Central frame of a small servo, 300,000 a year, damp air to 55 °C. Datum in mm: case centre, y toward the output, z from the base.

Plan 20.5 x 40.7. Covers meet it at z 3.5 and 24.4; the upper one's walls are 1.1 thick. Four 2 mm screws pass through at x ±7.7, y ±17.8. A 6.6 x 3.3 lead opening is centred on the lower seam, +y end.

Against z 21.7 from below: motor 17 x 18, y -9.75, boss 5, M1.6 screws at x ±5.5; potentiometer 13 x 5, y 10.1, 3 mm shaft upward, 1.8 x 1 key 5.2 further along y, one 2 x 5 tapping screw whose 5.4 washer head clamps its back. Board top: z 9.5.

Above: 1.5 m6 pins from z 22.3 (y -0.9) and z 26.7 (y -10.5); a 6 mm bearing bore, z 27.8 to 30.8, y 10.1, 130 N. A 15.4 wheel drops onto the first pin to z 24, meshing with the 3.4 motor pinion (top z 25.7). The second pin's gear is hollow, 8.4 wide, to z 29.

Every gear centre depends on this piece, so motor, pins and bearing all locate on one deck, 1.3 mm thick. PA6-GF30, injection moulded, gives that in one tool, cored from above and below; walls are 1.1 mm with 0.5° of draft.

The second pin is only 0.75 mm from the motor's axis, where the pinion turns. It therefore stands on a hood over the pinion, open toward the first wheel and about 0.5 mm clear inside the hollow gear. The hood and the bearing's tower are cut flat 15.9 mm apart, so the 15.4 wheel drops between them.

The tower has ribs to both sides against the 130 N. Its journal is 5.99, so the bearing slides on, and its bore passes the potentiometer's shaft. Pin seats are 1.485 for a press fit.

A 0.7 mm rim locates the upper cover with 0.08 mm of play. The long screw holes are cored from both ends and meet halfway at 2.2 mm.

CAD program (CadQuery, mm):

```python
"""Middle case."""

import math
import cadquery as cq

CASE_W, CASE_L, CASE_R = 20.5, 40.7, 1.1  # at the lower seam
DRAFT, SHORT_DRAFT = 0.5, 1.0
WALL = 1.1
LOWER_SEAM, UPPER_SEAM, SEAM_BREAK = 3.5, 24.4, 0.1
LIP_T, LIP_H, LIP_PLAY, LIP_DRAFT, LEAD_IN = 0.9, 0.7, 0.08, 8, 0.25
STAGE_1 = (0.3, 9, 50, 20)
STAGE_2 = (0.3, 11, 53, 20)
STAGE_4 = (0.5, 10, 34, 25)


def centres(stage):
    return stage[0] * (stage[1] + stage[2]) / 2


OUTPUT_Y = 10.1
CENTRE_Y = OUTPUT_Y - centres(STAGE_4)
OUTER_Y = CENTRE_Y - centres(STAGE_2)
MOTOR_Y = CENTRE_Y - centres(STAGE_1)
END_PLAY = 0.1
WHEEL_GAP = 0.5
HUB_GAP = END_PLAY / 2  # between the first pin's boss and the wheel that drops onto it
FACE_1 = 1.0
FACE_2 = 1.8
GEAR_1_Z = 24.0  # the first wheel runs inside the locating rim, the second above it
GEAR_2_Z = GEAR_1_Z + FACE_1 + WHEEL_GAP
GEAR_3_Z = GEAR_2_Z + FACE_2 + WHEEL_GAP
OUTPUT_Z = GEAR_3_Z
PIN_SEAT_D = 1.485
PIN_BOSS_D = 3.5
CENTRE_PIN_Z = 22.3
OUTER_PIN_Z = 26.7
HAT_Z = 29.0
BEARING_BORE = 6
BEARING_W = 3
JOURNAL_D = BEARING_BORE - 0.01
DECK_Z, DECK_T = 23.0, 1.3
DECK_UNDER = DECK_Z - DECK_T
RIM_Z = UPPER_SEAM + LIP_H
RIB_T, DECK_RIB_H = 1.0, 1.0
PEDESTAL_D, TOWER_BORE, HOOD_D, HOOD_T = 7.0, 3.8, 6.9, 0.9
WHEEL_WAY = 15.9  # between the tower and the hood: the first gear drops on its pin from above
HOOD_Z = GEAR_2_Z + WHEEL_GAP
POT_RING_H, LEDGE_X, PARTITION_Y = 3.0, 7.3, -0.5
SCREW_X, SCREW_Y = 15.4, 35.6
SCREW_CLEAR_D = 2.2
SCREW_PILOT_D = 1.7
SCREW_BOSS_R = 2.0
SCREW_WAIST_Z = (LOWER_SEAM + UPPER_SEAM) / 2
MOTOR_SCREW_X = 11.0
MOTOR_SCREW_CLEAR_D = 1.8
POT_SCREW_R = 8.4
POT_SCREW_ANGLE = -50
POT_SCREW_L = 5
POT_NIP = 0.1  # the screw's boss stops short of the potentiometer's back, so that the washer always clamps it
MOTOR_BOSS_D = 5.0
PILOT_D = MOTOR_BOSS_D + 0.06
POT_D = 13.0
POT_H = 5.0
POT_KEY_R = 5.2
POT_KEY_W = 1.8
POT_KEY_T = 1.0
POT_PLAY = 0.06
POT_BACK = DECK_UNDER - POT_H
POT_SCREW_AT = (POT_SCREW_R * math.cos(math.radians(POT_SCREW_ANGLE)), OUTPUT_Y + POT_SCREW_R * math.sin(math.radians(POT_SCREW_ANGLE)))
BOARD_Z = 8.5
BOARD_T = 1.0
NECK_W = 6.6
NECK_H = 3.3
BOOT_R = 0.5


def slope(degrees):
    return math.tan(math.radians(degrees))


def inset_at(z):
    """How far the drafted wall has come in from the lower seam."""
    return (z - LOWER_SEAM) * slope(DRAFT)


def corner_bosses(z, height, boss_r, angle):
    """A block round each case screw, which runs out into both walls and tapers away from z."""
    plan = (
        cq.Sketch()
        .rarray(SCREW_X + 2 * boss_r, SCREW_Y + 2 * boss_r, 2, 2)
        .rect(4 * boss_r, 4 * boss_r)
        .reset()
        .vertices()
        .fillet(boss_r)
    )
    return cq.Workplane("XY", origin=(0, 0, z)).placeSketch(plan).extrude(height, taper=angle)


def pocket(z, height, inset, boss_r, angle):
    """What lies inside the walls and the corner bosses; it tapers away from z."""
    return (
        cq.Workplane("XY", origin=(0, 0, z))
        .rect(CASE_W - 2 * inset, CASE_L - 2 * inset)
        .extrude(height, taper=angle)
        .cut(corner_bosses(z + height, -height, boss_r + abs(height) * slope(angle), angle))
    )


def post(at, d, height, angle=SHORT_DRAFT):
    """A drafted boss or hole, d across at its root; it hangs down if the height is negative."""
    tip = d / 2 - abs(height) * slope(angle)
    return cq.Solid.makeCone(d / 2, tip, abs(height), cq.Vector(*at), cq.Vector(0, 0, math.copysign(1, height)))


def lead_in(at, d, down=True, size=LEAD_IN):
    """A chamfer at the mouth of a hole that runs down, or up, from here."""
    return cq.Solid.makeCone(d / 2 + size, d / 2 - size, 2 * size, cq.Vector(*at), cq.Vector(0, 0, -1 if down else 1))


def lead_notch():
    """The notch for the strain relief, half in the middle case and half in the bottom cover."""
    return (
        cq.Workplane("XY", origin=(0, CASE_L / 2, LOWER_SEAM))
        .box(NECK_W, 4 * WALL, NECK_H)
        .edges("|Y")
        .fillet(BOOT_R)
    )


def motor_pilot():
    """The motor's pilot hole, which runs on under the hood as the pinion's room."""
    return (
        cq.Workplane("XY", origin=(0, MOTOR_Y, DECK_UNDER))
        .circle(PILOT_D / 2)
        .extrude(DECK_T)
        .union(post((0, MOTOR_Y, DECK_Z), PILOT_D, HOOD_Z - DECK_Z))
    )


def deck_fittings():
    """Shaft tower with its gussets, pin bosses and the hood over the motor pinion."""
    reach, toe = (CASE_W - LIP_T) / 2 - WALL, DECK_Z + DECK_RIB_H
    gussets = (
        cq.Workplane("XZ", origin=(0, OUTPUT_Y, 0))
        .polyline([(-reach, DECK_Z), (reach, DECK_Z), (reach, toe), (0, OUTPUT_Z - WHEEL_GAP), (-reach, toe)])
        .close()
        .extrude(RIB_T, both=True)
    )
    wheel_room = (
        cq.Workplane("XY", origin=(0, CENTRE_Y, HAT_Z))
        .rect(CASE_W, WHEEL_WAY + 2 * (HAT_Z - GEAR_1_Z) * slope(DRAFT))
        .extrude(DECK_Z - HAT_Z, taper=DRAFT)
    )
    journal = (
        cq.Workplane("XY", origin=(0, OUTPUT_Y, OUTPUT_Z))
        .circle(JOURNAL_D / 2)
        .extrude(BEARING_W)
        .faces(">Z")
        .edges()
        .chamfer(LEAD_IN)
    )
    return (
        cq.Workplane("XY", origin=(0, OUTPUT_Y, DECK_Z))
        .rect(CASE_W, RIB_T + 0.1)
        .extrude(OUTPUT_Z - DECK_Z, taper=DRAFT)
        .intersect(gussets)
        .union(post((0, OUTPUT_Y, DECK_Z), PEDESTAL_D + 0.1, OUTPUT_Z - DECK_Z))
        .union(post((0, MOTOR_Y, DECK_Z), HOOD_D, HOOD_Z + HOOD_T - DECK_Z))
        .union(post((0, OUTER_Y, HOOD_Z), PIN_BOSS_D + 0.4, HAT_Z - END_PLAY - HOOD_Z, DRAFT))
        .cut(wheel_room)
        .union(journal)
        .union(post((0, CENTRE_Y, DECK_Z), PIN_BOSS_D + 0.4, GEAR_1_Z - HUB_GAP - DECK_Z))
    )


rim_inset = inset_at(UPPER_SEAM) + WALL + LIP_PLAY
case = (
    cq.Workplane("XY", origin=(0, 0, LOWER_SEAM))
    .placeSketch(cq.Sketch().rect(CASE_W, CASE_L).vertices().fillet(CASE_R))
    .extrude(UPPER_SEAM - LOWER_SEAM, taper=DRAFT)
    .faces("|Z")
    .edges()
    .chamfer(SEAM_BREAK)
)

# Locating rim and gear deck
case = (
    case.union(pocket(UPPER_SEAM, LIP_H, rim_inset, SCREW_BOSS_R + LIP_PLAY, LIP_DRAFT))
    .cut(pocket(RIM_Z, DECK_Z - RIM_Z, rim_inset + LIP_T, SCREW_BOSS_R + LIP_PLAY + LIP_T, SHORT_DRAFT))
    .union(deck_fittings())
)

# Room for motor, potentiometer and board
partition = (
    cq.Workplane("XY", origin=(0, PARTITION_Y, DECK_UNDER))
    .rect(CASE_W - WALL, RIB_T + 0.15)
    .extrude(BOARD_Z + BOARD_T - DECK_UNDER, taper=DRAFT)
)
ledges = (
    cq.Workplane("XY", origin=(0, OUTPUT_Y, DECK_UNDER))
    .rarray(LEDGE_X + (CASE_W - WALL) / 2, 1, 2, 1)
    .rect((CASE_W - WALL) / 2 - LEDGE_X, RIB_T + 0.15)
    .extrude(BOARD_Z + BOARD_T - DECK_UNDER, taper=DRAFT)
)
pot_screw_mouth = (*POT_SCREW_AT, POT_BACK + POT_NIP)
case = (
    case.cut(pocket(LOWER_SEAM, DECK_UNDER - LOWER_SEAM, WALL, SCREW_BOSS_R, DRAFT))
    .union(partition)
    .union(ledges)
    .union(post((0, OUTPUT_Y, DECK_UNDER), POT_D + 2 * WALL, -POT_RING_H))
    .union(post((*POT_SCREW_AT, DECK_UNDER), 2 * SCREW_BOSS_R + 0.3, POT_NIP - POT_H))
    .cut(post((0, OUTPUT_Y, POT_BACK), POT_D + 2 * POT_PLAY + 2 * POT_H * slope(SHORT_DRAFT), POT_H))
    .cut(post(pot_screw_mouth, SCREW_PILOT_D + 0.05, POT_SCREW_L + 0.5 - POT_NIP, DRAFT))
    .cut(lead_in(pot_screw_mouth, SCREW_PILOT_D, down=False, size=0.15))
)

# Holes through the deck
motor_screws = (
    cq.Workplane("XY", origin=(0, MOTOR_Y, DECK_UNDER))
    .rarray(MOTOR_SCREW_X, 1, 2, 1)
    .circle(MOTOR_SCREW_CLEAR_D / 2)
    .extrude(DECK_T)
)
pot_key = (
    cq.Workplane("XY", origin=(0, OUTPUT_Y + POT_KEY_R, DECK_UNDER))
    .rect(POT_KEY_W + POT_PLAY, POT_KEY_T + 0.2)
    .extrude(DECK_T)
)
case = (
    case.cut(motor_pilot())
    .cut(lead_in((0, MOTOR_Y, DECK_UNDER), PILOT_D, down=False))
    .cut(motor_screws)
    .cut(post((0, OUTPUT_Y, DECK_UNDER), TOWER_BORE, OUTPUT_Z + BEARING_W - DECK_UNDER, DRAFT))
    .cut(lead_in((0, OUTPUT_Y, DECK_UNDER), TOWER_BORE, down=False))
    .cut(pot_key)
)
for y, floor, mouth in ((CENTRE_Y, CENTRE_PIN_Z, GEAR_1_Z - HUB_GAP), (OUTER_Y, OUTER_PIN_Z, HAT_Z - END_PLAY)):
    seat = cq.Workplane("XY", origin=(0, y, floor)).circle(PIN_SEAT_D / 2).extrude(mouth - floor)
    case = case.cut(seat).cut(lead_in((0, y, mouth), PIN_SEAT_D, size=0.15))

# Screw holes, cored from both ends
for z in (LOWER_SEAM, UPPER_SEAM):
    cores = (
        cq.Workplane("XY", origin=(0, 0, z))
        .rarray(SCREW_X, SCREW_Y, 2, 2)
        .circle(SCREW_CLEAR_D / 2 + abs(SCREW_WAIST_Z - z) * slope(DRAFT))
        .extrude(SCREW_WAIST_Z - z, taper=DRAFT)
    )
    case = case.cut(cores)

result = case.cut(lead_notch())
```
